At each end of a linear actuator's slider, the guide balls must leave the rail and return through the slider. This piece turns them round and distributes grease.

Datum: slider's end face x = 0, outward positive; centre y = 0; rail base z = 0 (mm).

- Balls 4.762: loaded rows at y ±30.7, return holes of 5.2 bore at y ±19.7, all at z 22. Half-round guides form each turn's inner wall.
- Rail: channel 62 wide, its floor rising at 30° from z 11 at y ±22.2 to z 16.1 at the walls; a ball track of 4.76 round each row; behind each row a groove 1.8 wide reaches y ±34.3.
- Slider: 20 mm recess, at least 2 deep, at z 30; two 6 mm collars at y ±21.75, z 30.
- Screw, 15 mm, through z 30.
- Grease nipple: 3 mm shank, entering from the side.
- Room: x up to 14, z from 14 to 49.
- Balls pass at up to 0.3 m/s.
- 1,600 a year.

The curved ball ways are hard to mill and easy to mould, and 1,600 a year pays for the tool. Acetal slides well against steel balls and takes oil.

Each turn has a 5.5 radius, half the distance between the rows, and a 5.2 way like the return hole. A tongue 1.3 wide runs in the rail's groove out to y 34.1, 0.2 short of its bottom, and lifts the balls out along the turn.

The body is 12 thick. The turns reach 8.1 deep, and shallow recesses behind them leave 1.9 of wall; the 6 deep slots beside them leave about 1.0 at the nearest point; slots core the shoulders, so that thick places don't sink. A ring of 19.9 enters the slider's recess by 1.5 and centres the cap on the screw.

A chamber round the 21 mm hub, open toward the slider, receives the grease. Ways 1.5 deep lead on to the screw and both turns. Only the nipple's hole is drilled afterwards, since it lies across the mould's draw.

The model, in build123d:

```python
"""End cap. Scoops both rows of guide balls out of the rail and turns them round, and leads the grease from the nipple to the screw and the turns."""

import math
from build123d import *

HAUNCH = 30
AXIS_Z = 30
TRACK_Y, TRACK_Z = 30.7, 22
ESCAPE_W, ESCAPE_Y = 1.8, 34.3  # the groove between the rail's flanks, in which the scoops run under the balls
TURN_R = 5.5
TURN_Y, RETURN_Y = TRACK_Y - TURN_R, TRACK_Y - 2 * TURN_R
BALL_WAY = 5.2  # bore of the turns and return holes
SPOOL_R, SPOOL_H, SPOOL_CONE, SPOOL_PLAY = 4.2, 7, 0.1, 0.12  # the half-round return guide
SLIDER_BOTTOM = 15.2
SKIRT_W = 60.8
BELLY_W = 54
WAIST_Z = (30, 45)
SKIRT_Z = SLIDER_BOTTOM + (SKIRT_W - BELLY_W) / 2 * math.tan(math.radians(HAUNCH))
CAP_T = 12
STACK_W, SHELF_Z, CROWN_W, CROWN_Z, STACK_R = 59, 36, 28, 45, 1.5
STACK_SCREWS = 43.5
STACK_HOLE = 6.1
DRAFT, PIN_DRAFT = 0.6, 1
CAP_BORE, CAP_LIP, CAP_WALL, CAP_HUB, CAP_PILOT = 16.6, 4.3, 2.5, 21, (19.9, 1.5)
GALLERY_W, GALLERY_Z, GALLERY_LOW = 23, (17.4, 43), (30, 33.5)  # grease room in the cap
GREASE_WAY = 1.5
CAP_RECESS, CAP_RECESS_DEPTH = (22.6, 21.6, 11, 8), 2  # y, z, width, height
SHOULDER_CORE = (27.2, 30.5, 1.8, 6.4)  # y, z, width, height of the slot that cores each shoulder
WEB_CORE, WEB_CORE_DEPTH = (17.3, 22.1, 2.2, 9.6), 6  # beside each turn
SCOOP = (ESCAPE_W - 0.5, ESCAPE_Y - 0.2)  # width and outer face of the tongue that meets the balls on the turn's tangent
CAP_LIP_X = 4.3  # the lip's cheeks begin beside the scoop where they are 0.8 thick
NIPPLE_Z, NIPPLE_SHANK = 41, 3
LOW = (Align.CENTER, Align.CENTER, Align.MIN)
SIDES = (1, -1)


def at(point, normal):
    """The place of a hole's mouth or a screw's head."""
    return Plane(origin=point, z_dir=normal).location


def across(x):
    """The sketch plane across the axis at x, in y and z."""
    return Plane.YZ.offset(x)


def both_sides(half):
    return half + [(-y, z) for y, z in reversed(half)]


STACK_HOLES = [(s * STACK_SCREWS / 2, AXIS_Z) for s in SIDES]


def stack_blank(thickness, lip, tongue=None):
    """The cap's outer body: x = 0 is the face toward the slider; the lips run in the rail's tracks, and the tongues in its escape grooves."""
    with BuildPart() as blank:
        with BuildSketch(across(0)) as outline:
            Polygon(*both_sides([
                (BELLY_W / 2, SLIDER_BOTTOM), (SKIRT_W / 2, SKIRT_Z), (SKIRT_W / 2, WAIST_Z[0]), (STACK_W / 2, WAIST_Z[0] + (SKIRT_W - STACK_W) / 2),
                (STACK_W / 2, SHELF_Z), (CROWN_W / 2, SHELF_Z), (CROWN_W / 2, CROWN_Z)]), align=None)
            fillet(outline.vertices().filter_by_position(Axis.Y, SHELF_Z, CROWN_Z), STACK_R)
            with Locations(*[(s * TRACK_Y, TRACK_Z) for s in SIDES]):
                Circle(lip / 2)
            with Locations(*[(s * (TRACK_Y - lip / 2), TRACK_Z) for s in SIDES]):
                Rectangle(lip, lip)
            if tongue:
                with Locations((0, TRACK_Z)):
                    Rectangle(2 * tongue[1], tongue[0])
        extrude(amount=thickness, taper=DRAFT)
    return blank.part


def core_pin(d, length):
    """A moulded hole along z, drawn toward z = 0."""
    with BuildPart() as pin:
        Cone(d / 2 + length * math.tan(math.radians(PIN_DRAFT)), d / 2, length, align=LOW)
    return pin.part


def gallery():
    """The grease room round the cap's hub."""
    low, top = GALLERY_Z
    with BuildSketch() as room:
        Polygon(*both_sides([(GALLERY_LOW[0] / 2, low), (GALLERY_LOW[0] / 2, GALLERY_LOW[1]), (GALLERY_W / 2, SHELF_Z), (GALLERY_W / 2, top)]), align=None)
        fillet(room.vertices(), 1)
        with Locations((0, AXIS_Z)):
            Circle(CAP_HUB / 2, mode=Mode.SUBTRACT)
    return room.sketch


def cap_recesses():
    """Coring behind the turns and in the shoulders, from the outer face."""
    with BuildPart() as recesses:
        with BuildSketch(across(CAP_T)):
            with Locations(*[(s * CAP_RECESS[0], CAP_RECESS[1]) for s in SIDES]):
                RectangleRounded(*CAP_RECESS[2:], 1.5)
        extrude(amount=-CAP_RECESS_DEPTH, taper=2 * DRAFT)
        with BuildSketch(across(CAP_T)):
            with Locations(*[(s * SHOULDER_CORE[0], SHOULDER_CORE[1]) for s in SIDES]):
                RectangleRounded(*SHOULDER_CORE[2:], 0.7)
        extrude(amount=CAP_WALL - CAP_T, taper=PIN_DRAFT)
        with BuildSketch(across(CAP_T)):
            with Locations(*[(s * WEB_CORE[0], WEB_CORE[1]) for s in SIDES]):
                RectangleRounded(*WEB_CORE[2:], 0.8)
        extrude(amount=-WEB_CORE_DEPTH, taper=PIN_DRAFT)
    return recesses.part


def turn_room():
    """The outer wall of a turn and the seat of its return guide, about z."""
    with BuildPart() as room:
        with BuildSketch(Plane.XZ):
            with BuildLine():
                way, seat, end = BALL_WAY / 2, SPOOL_R + SPOOL_PLAY, SPOOL_H / 2 + SPOOL_PLAY
                rim = Polyline((-TURN_R, -way), (-seat, -way), (-seat, SPOOL_CONE - end), (0, -end), (0, end), (-seat, end - SPOOL_CONE), (-seat, way), (-TURN_R, way))
                ThreePointArc(rim @ 1, (-TURN_R - way, 0), rim @ 0)
            make_face()
        revolve(axis=Axis.Z)
    return room.part


drilled = True

with BuildPart() as cap:
    add(stack_blank(CAP_T, CAP_LIP, SCOOP))
    with BuildSketch(across(0)):
        add(gallery())
    extrude(amount=CAP_T - CAP_WALL, taper=DRAFT, mode=Mode.SUBTRACT)
    with Locations(at((0, 0, AXIS_Z), (1, 0, 0))):
        add(core_pin(CAP_BORE, CAP_T), mode=Mode.SUBTRACT)
    with Locations(*[at((0, y, z), (1, 0, 0)) for y, z in STACK_HOLES]):
        add(core_pin(STACK_HOLE, CAP_T), mode=Mode.SUBTRACT)
    add(cap_recesses(), mode=Mode.SUBTRACT)
    with Locations(*[(0, s * TURN_Y, TRACK_Z) for s in SIDES]):
        add(turn_room(), mode=Mode.SUBTRACT)
    with BuildSketch(across(0)):
        with Locations(*[(s * (SKIRT_W + CAP_LIP - 0.2) / 2, TRACK_Z) for s in SIDES]):
            Rectangle(CAP_LIP, CAP_LIP + 0.1)
            Rectangle(CAP_LIP, SCOOP[0], mode=Mode.SUBTRACT)
    extrude(amount=CAP_LIP_X, mode=Mode.SUBTRACT)
    with BuildSketch(across(0)):
        with Locations((0, AXIS_Z)):
            Circle(CAP_PILOT[0] / 2)
            Circle(CAP_BORE / 2 + CAP_T * math.tan(math.radians(PIN_DRAFT)), mode=Mode.SUBTRACT)
    extrude(amount=-CAP_PILOT[1], taper=2 * PIN_DRAFT)
    with BuildSketch(across(-CAP_PILOT[1])):
        with Locations((0, AXIS_Z + (CAP_HUB + CAP_BORE) / 4)):
            Rectangle(2 * GREASE_WAY, CAP_HUB - CAP_BORE)
        with Locations(*[(s * (RETURN_Y + GALLERY_LOW[0] / 2 - BALL_WAY / 2) / 2, TRACK_Z) for s in SIDES]):
            Rectangle(BALL_WAY, GREASE_WAY)
    extrude(amount=CAP_PILOT[1] + GREASE_WAY, mode=Mode.SUBTRACT)
    if drilled:
        with Locations(at((CAP_T / 2, CROWN_W / 2 - NIPPLE_SHANK, NIPPLE_Z), (0, 1, 0))):
            Cylinder(NIPPLE_SHANK / 2, NIPPLE_SHANK, align=LOW, mode=Mode.SUBTRACT)

result = cap.part
```
